A refrigerator door has a cam lock in its left edge. When the key is turned, the cam swings out sideways and must catch behind this part, which is fixed to the cabinet's side.

Datum: the cabinet's left outer face and front face; mid-height of the lock.
- The door's edge lies 16 mm inside the outer face. The door must pass freely.
- The cam, 13 mm high, reaches to 3 mm inside the outer face. Its front surface is 35 mm ahead of the cabinet's front face, and it needs about 2 mm of play.
- Lap between cam and keeper: at least 8 mm.
- The cabinet's side is 0.8 mm painted steel with holes for two ST4.2 screws, 26 mm behind the front face, 20 mm above and below the datum.
- Load: 200 N forwards, from someone pulling the locked door.
- Hands and sleeves brush past it. It is wiped with wet cloths.
- 3,000 a year.

A plain angle does this: one leg on the cabinet's side, reaching forward, and a short lip turned in front of the cam. It is 2 mm stainless 304, laser cut, tumbled to take off sharp edges and folded once. Stainless needs no coating that the cam could scrape off.

The lip ends 12 mm inside the cabinet's outer face. That leaves 4 mm to the door's edge and gives the cam 9 mm of lap. Its rear surface is 37 mm ahead of the cabinet's front, which leaves the 2 mm of play.

The part is 64 mm high, with the centres of its two 4.5 mm screw holes 12 mm from the edges. The height also spreads the load. If 200 N acts at the lip's tip, 12 mm from the leg, and spreads over some 37 mm, the bend sees 2,400 / 24.7 = 97 MPa, under half of yield. The rear corners are rounded to 4 mm. So are the lip's two free corners, which stand 39 mm ahead of the cabinet, where hands and sleeves brush past: tumbling only dulls edges and would leave these corners square. All four are rounded in the laser-cut blank; the cam catches at mid-height, so it loses no lap.

The part in FreeCAD (millimetres):

```python
"""Keeper.

x = 0 is the middle of the cabinet's width, so its left outer face lies at x = -305.
y = 0 is the cabinet's front face, with y running back; z = 0 is the lock's mid-height.
"""

import FreeCAD as App
import Part
from FreeCAD import Vector

BEND_R = 1
CLEAR = 4.5
WIDTH = 610
DOOR_W = 578
DOOR_T = 43
DOOR_GAP = 12
DOOR_Y = -DOOR_T - DOOR_GAP
LOCK_L = 20
CAM_PLAY = 2
KEEPER_H, KEEPER_T, KEEPER_BACK, KEEPER_EDGE, KEEPER_GAP = 64, 2, 38, 12, 4
SIDES = (-1, 1)

KEEPER_SCREWS = [(KEEPER_BACK - KEEPER_EDGE, s * (KEEPER_H / 2 - KEEPER_EDGE)) for s in SIDES]

x, front = -WIDTH / 2 - KEEPER_T, DOOR_Y + LOCK_L - CAM_PLAY - KEEPER_T
end = -DOOR_W / 2 - KEEPER_GAP
bend = max(BEND_R, KEEPER_T)


def edge_at(shape, point):
    """The edge whose middle is nearest to the point."""
    return min(shape.Edges, key=lambda e: e.CenterOfMass.distanceToPoint(point))


outline = [
    (x, KEEPER_BACK),
    (x, front),
    (end, front),
    (end, front + KEEPER_T),
    (x + KEEPER_T, front + KEEPER_T),
    (x + KEEPER_T, KEEPER_BACK),
]
points = [Vector(px, py, -KEEPER_H / 2) for px, py in outline]
keeper = Part.Face(Part.makePolygon(points + points[:1])).extrude(Vector(0, 0, KEEPER_H))

keeper = keeper.makeFillet(bend + KEEPER_T, [edge_at(keeper, Vector(x, front, 0))])
keeper = keeper.makeFillet(bend, [edge_at(keeper, Vector(x + KEEPER_T, front + KEEPER_T, 0))])

corners = []
for s in SIDES:
    corners.append(edge_at(keeper, Vector(x + KEEPER_T / 2, KEEPER_BACK, s * KEEPER_H / 2)))
    corners.append(edge_at(keeper, Vector(end, front + KEEPER_T / 2, s * KEEPER_H / 2)))
keeper = keeper.makeFillet(4, corners)

screw_holes = [
    Part.makeCylinder(CLEAR / 2, KEEPER_T, Vector(x, y, z), Vector(1, 0, 0))
    for y, z in KEEPER_SCREWS
]

result = keeper.cut(screw_holes)
Part.show(result)
```
